A van's rigid rear axle is held sideways by a rod, and this part carries the rod's frame-side ball joint below a steel frame rail, 100 times a year. With the ball's centre as datum, the rail is 40 mm wide and 80 mm high with a 3 mm wall, runs fore and aft centred above the ball, and has its underside 170 mm up; the joint's stud points aft with a 1:8 taper that is 16 mm across at 25 mm from the centre, and its nut seats at 40 mm. The rod leaves toward the van's middle and pushes or pulls with up to 5.1 kN, a road spring stands from 95 mm aft of the ball, and the place is open to spray and stones.

The side force acts 170 mm below the rail, so the part is a cantilever with 5.1 kN × 170 mm = 870 N m at its root. I cut it from 15 mm S355 plate, the thickness that the stud leaves between taper mouth and nut.

The plate widens from 54 mm at the stud to 94 mm at the rail. There the bending stress is 870,000 / (15 × 94² / 6) = 39 MPa. The ball sits 32.5 mm ahead of the plate's middle, which adds a twist of 166 N m and about 45 MPa of shear just above the eye. Both are low for a part that sees reversing loads through welds.

One arm of the outline climbs 60 mm up the rail's inner side. The weld then holds on two faces, and the moment does not hang on a single seam under a 3 mm wall.

The laser cuts outline and pilot hole; the taper is then machined, since the stud grips only on a true cone.

CAD program (CadQuery, mm):

```python
"""Panhard bracket. The origin lies on the stud's axis in the face where the nut seats, 40 aft of the ball's centre; +x points to the van's middle, +y up and +z forward."""

import cadquery as cq

RAIL_W = 40
RAIL_H = 80
RAIL_TOP = 600
RAIL_LOW = RAIL_TOP - RAIL_H
EAR = 15
TAPER_D, TAPER = 16, 1 / 8  # seat of all ball studs: automotive taper 1 : 8
PANHARD_Z = 350


def prism(corners, height):
    """An extruded polygon; a corner's third number is its own radius."""
    body = cq.Workplane("XY").polyline([c[:2] for c in corners]).close().extrude(height)
    for x, y, *radius in corners:
        if radius:
            corner = cq.selectors.NearestToPointSelector((x, y, height / 2))
            body = body.edges("|Z").edges(corner).fillet(radius[0])
    return body


def taper_seat(place):
    """The hole for a ball stud, wide at the place."""
    return (
        cq.Workplane("XZ", origin=place)
        .polyline([(0, 1), ((TAPER_D + TAPER) / 2, 1), ((TAPER_D - (EAR + 1) * TAPER) / 2, -EAR - 1), (0, -EAR - 1)])
        .close()
        .revolve(360, (0, 0), (0, 1))
    )


def make_panhard_bracket():
    rise = RAIL_LOW - PANHARD_Z
    plate = prism([(-24, -24, 20), (24, -24, 20), (70, rise, 20), (70, rise + 60, 5), (RAIL_W / 2, rise + 60), (RAIL_W / 2, rise), (-24, rise)], EAR)
    return plate.cut(taper_seat((0, 0, EAR)))


result = make_panhard_bracket()
```
